The control console of a cutting machine stands on a post, which is bolted to a 4 mm deck sheet; this part sits under the sheet and gives the bolts something to hold. From the post's axis, four M8x25 bolts stand 44 mm out in both directions and first pass a 1.6 mm washer, a 10 mm flange and the deck, while cables come through a 50 mm hole on the axis whose grommet has a 52 mm lip underneath. The deck is a channel 192 mm wide inside with 4 mm bend radii, an end plate stands 92 mm ahead of the axis, someone may lean on the console with 300 N at 850 mm above the deck, and 100 are needed a year.

Four millimetres of deck would give an M8 bolt little more than three turns of thread, so I weld a tapped plate of S235 beneath it. It is laser-cut and 12 mm thick. After washer, flange and deck, 25 − 15.6 = 9.4 mm of bolt remains for the thread.

Leaning on the console makes 300 × 850 = 255 N m. Two bolts take it over the 88 mm between rows, at about 1.45 kN each.

The plate also has to keep the thin deck from flexing. Across the channel I make it 176 mm wide, which ends 4 mm short of each bend and brings the load close to the stiff edges. Along the channel 140 mm is enough. That leaves 26 mm from bolt centre to edge and 22 mm to the end plate.

A 70 mm hole in the middle clears the grommet's lip, so it can be snapped in after welding.

The model, in build123d:

```python
"""Post pad."""

from build123d import *

BOTH = (-1, 1)
WAY_D = 50  # cable ways
FLANGE_BOLTS = [(a * 44, b * 44) for a in BOTH for b in BOTH]
POST_PAD, POST_PAD_T = (176, 140), 12


def punch(d, spots):
    """Round holes in the open sketch."""
    with Locations(*spots):
        Circle(d / 2, mode=Mode.SUBTRACT)


with BuildPart() as p:
    with BuildSketch():
        RectangleRounded(*POST_PAD, 6)
        punch(WAY_D + 20, [(0, 0)])
        punch(8, FLANGE_BOLTS)
    extrude(amount=-POST_PAD_T)

result = p.part
```
